Design the end fitting that joins a grab cylinder's rod to a 45 mm pin on the digging shell, 80 a year. The rod is 55 mm in diameter and ends, 70 mm from the pin's centre, in a shoulder with an M36 × 2 stud 33 mm long; the pin runs in a bush of 55 mm outside diameter between two bosses 76 mm apart, which need 3 mm a side for shims and play. It pushes with 157 kN and pulls with 110 kN, swings about 75° among falling stones, and must be greased in place.

I turn a 96 mm ball with a 62 mm neck from S355 and mill it flat to 70, which leaves the 3 mm a side. The ball offers stones few corners, and its wall round the bush seat is 20.5 mm at the middle and 5 at the flats, but only 3.5 over the end of the stud's hole. Across the pin's centre about 2,200 mm² remains, so the pull gives 50 MPa.

The neck's end face is square and the eye is screwed tight against the rod's shoulder. The push then goes through the faces, at about 130 MPa after chamfers, and not through the thread. The hole is tapped 36 deep, so the 33 mm stud never bottoms. It is 39 deep in all, and its end must be bored flat: the point of a 34 mm drill is 10 mm long and would break through the 3.5 mm into the bush seat. I don't count on that thin floor for the push: beside it the 54 mm long bush still bears on about 1,800 mm² of seat, at under 90 MPa. An M6 set screw through the neck locks it, and the tempered rod needs no weld.

The grease nipple sits in a 20 mm well, turned 30° towards the far end, where stones can't strike it. The well's floor keeps 6 mm of metal over the seat for its thread.

The part in FreeCAD (millimetres):

```python
"""Rod eye. A turned ball with two flats; the origin is the pin's centre."""

from math import cos, radians, sin
import FreeCAD as App
import Part
from FreeCAD import Vector

EDGE = 1                              # lead-in chamfer of bores, spigots and bushes
EYE_PIN_D = 45
BUSH_WALL = 5
EYE_SEAT_D = EYE_PIN_D + 2 * BUSH_WALL
NIPPLE_D = 10
WELL_D, WELL_FLOOR = 20, 6            # nipples that work in the ballast are sunk in a well; its floor is this thick
M6 = 6
ROD_PITCH = 2
ROD_STUD_D = 36
EYE_THREAD_L, EYE_DRILL_L, EYE_LOCK_AT = 36, 39, 18
ROD_EYE_D, ROD_EYE_W, ROD_NECK_D, ROD_NECK_L, ROD_NECK_CHAMFER = 96, 70, 62, 70, 3
ROD_NIPPLE_ANGLE = 30


def polar(r, angle):
    return (r * cos(radians(angle)), r * sin(radians(angle)))


UP = Vector(0, 0, 1)


def drilling(piece, at, way, *steps):
    """A stepped hole that enters at a point: each step is a diameter and its depth."""
    for d, depth in steps:
        piece = piece.cut(Part.makeCylinder(d / 2, depth, at, way))
    return piece


def rims(piece, *places):
    """The round edges at these (diameter, z)."""
    return [e for e in piece.Edges if not e.Degenerated and isinstance(e.Curve, Part.Circle)
            and any(abs(2 * e.Curve.Radius - d) < 0.01 and abs(e.Curve.Center.z - z) < 0.01 for d, z in places)]


def grease_well(piece, outside, seat, way):
    """A nipple's well and thread, from the diameter outside down into a bush seat; way points outward."""
    return drilling(piece, way * (outside / 2), way * -1,
                    (WELL_D, (outside - seat) / 2 - WELL_FLOOR), (NIPPLE_D, outside / 2))


out, along = polar(1, ROD_NIPPLE_ANGLE)

eye = Part.makeSphere(ROD_EYE_D / 2)
eye.rotate(Vector(0, 0, 0), UP, 180)
eye = eye.fuse(Part.makeCylinder(ROD_NECK_D / 2, ROD_NECK_L, Vector(0, 0, -ROD_NECK_L))).removeSplitter()
eye = eye.common(Part.makeBox(2 * ROD_EYE_D, ROD_EYE_W, 2 * ROD_EYE_D,
                              Vector(-ROD_EYE_D, -ROD_EYE_W / 2, -ROD_EYE_D)))
eye = drilling(eye, Vector(0, 0, -ROD_NECK_L), UP,
               (ROD_STUD_D, EYE_THREAD_L), (ROD_STUD_D - ROD_PITCH, EYE_DRILL_L))
eye = drilling(eye, Vector(0, -ROD_EYE_W / 2, 0), Vector(0, 1, 0), (EYE_SEAT_D, ROD_EYE_W))
eye = eye.makeChamfer(EDGE, rims(eye, (EYE_SEAT_D, 0)))
eye = eye.makeChamfer(EDGE / 2, rims(eye, (ROD_STUD_D, -ROD_NECK_L)))
eye = eye.makeChamfer(ROD_NECK_CHAMFER, rims(eye, (ROD_NECK_D, -ROD_NECK_L)))
eye = grease_well(eye, ROD_EYE_D, EYE_SEAT_D, Vector(out, 0, along))
eye = drilling(eye, Vector(-ROD_NECK_D / 2, 0, EYE_LOCK_AT - ROD_NECK_L), Vector(1, 0, 0), (M6, ROD_NECK_D / 2))

result = eye
Part.show(result)
```
